A shrink tunnel's belt runs between two side rails on a tub; this is the operator's side. x is from the tub's middle toward the infeed, y inward from the outer face, z from the shafts' height.

- It stands on the tub's 30 mm wide flange at z -53.5, supported from x -872 to 750.
- Caps close it at x -1255.5 and 941.5.
- At y 50 it takes M4 screws. Belt tracks: z 44.5, every 180 mm from x -1150 to 830; z -44.5, x -1150, -1090, 770, 830. Shaft plates: z ±43.5, x -1246, -1215, 866, 922.
- The upper track also hangs on its top, z 53.5.
- Outside, M6: hood at x -770 and 780, z 40.5; fan bridge at x -1026 and -958, z -1.5.
- The drive shaft ends behind the outer face at x -1214, z 0, and is reached through a 10 mm hole.
- Between x ±736 the tracks reach 165 °C; hold 30 mm of wool and lead little heat outward.
- Load: 250 N down at x -1214.
- 300 a year.

The rail needs an outer face, an inner face for the tracks and a hollow for wool. A lipped channel open toward the belt gives all three: 107 mm high, 50 mm wide, with 17 mm lips.

Along the chamber the lips would lead heat round the wool. There I cut the lower flange back to 30 mm, as wide as the tub's. The upper one is cut back too, except for eight 24 mm tabs under the track's screws. Metal then touches the hot track over 192 mm of a 1430 mm length.

Strength is no problem. At the exit overhang, 250 N x 342 mm / 15,000 mm³ gives about 6 N/mm². The 2 mm gauge gives the tracks' M4 threads nearly three turns; the shaft plates, hood and bridge get clinch nuts.

DC01 sheet is laser cut, folded and drilled, which suits 300 a year, then welded to the tub and powder coated with it.

The part in CadQuery (millimetres):

```python
"""Near rail. A lipped channel, open toward +y. Origin: on the outer face at the shafts' height, at the middle of the tub."""

import math
import cadquery as cq

SIDES = (-1, 1)
SHEET = 1.5
STOUT = 2
CLINCH = {4: (5.4, 7.9, 2), 5: (6.4, 8.7, 2), 6: (8.7, 11, 4)}  # hole, body, height
CAB_H = 196
CAB_Z = 361
TUB_L = 1500
TUB_H = 119
TUB_FLANGE = 30
TUB_Z = CAB_Z + CAB_H
TUB_END_FLANGE = 14
PAN_L = 1430
OVEN_X = TUB_L / 2 - TUB_END_FLANGE
RAIL_X0, RAIL_L, RAIL_H, RAIL_W, RAIL_LIP, RAIL_BEND = -1257, 2200, 107, 50, 17, 4  # length over the caps
RAIL_Z = TUB_Z + TUB_H
LIP_SCREW, LIP_NUT = 44.5, 43.5  # above and below the rail's middle
RAIL_TAB = 24
CHAIN_08B = (12.7, 8.51, 7.75, 11.8, 1.6)
BELT_SPAN = 166
BELT_PITCH = CHAIN_08B[0]
SHAFT_X, SHAFT_Z = -1214, RAIL_Z + RAIL_H / 2
IDLER_X = SHAFT_X + BELT_SPAN * BELT_PITCH
BEARING_PLATE_SCREWS = [(x, s * LIP_NUT) for x in (-32, -1) for s in SIDES]
TAKE_UP_SCREWS = [(x, s * LIP_NUT) for x in (-28, 28) for s in SIDES]
TRACK_X0 = -1160
TRACK_L = 2000
TRACK_SCREWS = [10 + 180 * k for k in range(12)]
RETURN_SCREWS = [10, 70, TRACK_L - 70, TRACK_L - 10]
HOOD_X = 5
HOOD_L = 1510
HOOD_Z = 755
STRIP_SLOT_X = 20
STRIP_HOLES = (15, 46)
HOOD_SCREW_XS = [HOOD_X + s * (HOOD_L / 2 + STRIP_SLOT_X) for s in SIDES]
HOOD_SCREW_Z = HOOD_Z + STRIP_HOLES[0]
BRIDGE_X = -992
BRIDGE_Z = 728
BRIDGE_LEAN = 4.5
UPRIGHT_SLOT = 34
BRIDGE_SCREW_XS = [BRIDGE_X + s * UPRIGHT_SLOT / math.cos(math.radians(BRIDGE_LEAN)) for s in SIDES]


def holes(places, d, y):
    """Cutters for holes along Y through the sheet that starts at y; places are (x, z)."""
    return cq.Workplane("XZ", origin=(0, y, 0)).pushPoints(places).circle(d / 2).extrude(-STOUT)


def notch(left, right, z):
    """Cutter for a round-cornered notch in a flange's free edge, half the rail high from z up."""
    return (
        cq.Workplane("XY", origin=((left + right) / 2, RAIL_W, z))
        .box(right - left, 2 * (RAIL_W - TUB_FLANGE), RAIL_H / 2, centered=(True, True, False))
        .edges("|Z")
        .fillet(4)
    )


LIP_NUTS = [(SHAFT_X + x, z) for x, z in BEARING_PLATE_SCREWS] + [(IDLER_X + x, z) for x, z in TAKE_UP_SCREWS]
LIP_THREADS = [(TRACK_X0 + x, LIP_SCREW) for x in TRACK_SCREWS] + [(TRACK_X0 + x, -LIP_SCREW) for x in RETURN_SCREWS]
RAIL_NUTS = [(x, HOOD_SCREW_Z - SHAFT_Z) for x in HOOD_SCREW_XS] + [(x, BRIDGE_Z - SHAFT_Z) for x in BRIDGE_SCREW_XS]
TAB_EDGES = [-PAN_L / 2, *(x + s * RAIL_TAB / 2 for x, _ in LIP_THREADS if abs(x) < PAN_L / 2 for s in SIDES), PAN_L / 2]

half, lip = RAIL_H / 2, RAIL_H / 2 - RAIL_LIP

rail = (
    cq.Workplane("XY", origin=(RAIL_X0 + SHEET, 0, 0))
    .box(RAIL_L - 2 * SHEET, RAIL_W, RAIL_H, centered=(False, False, True))
    .edges("|X")
    .fillet(RAIL_BEND + STOUT)
    .faces("|X")
    .shell(-STOUT)
)
mouth = cq.Workplane("XY", origin=(RAIL_X0, RAIL_W - STOUT, 0)).box(RAIL_L, STOUT, 2 * lip, centered=(False, False, True))
rail = rail.cut(mouth)

rail = rail.cut(notch(-OVEN_X, OVEN_X, -half))  # along the chamber the lower lip would lead heat round the wool
# so would the upper one, of which only a tab under each screw touches the hot track
for left, right in zip(TAB_EDGES[::2], TAB_EDGES[1::2]):
    rail = rail.cut(notch(left, right, 0))

rail = (
    rail.cut(holes(LIP_NUTS, CLINCH[4][0], RAIL_W - STOUT))
    .cut(holes(LIP_THREADS, 4, RAIL_W - STOUT))
    .cut(holes(RAIL_NUTS, CLINCH[6][0], 0))
    .cut(holes([(SHAFT_X, 0)], 10, 0))  # reaches the drive shaft's end
)

result = rail
```
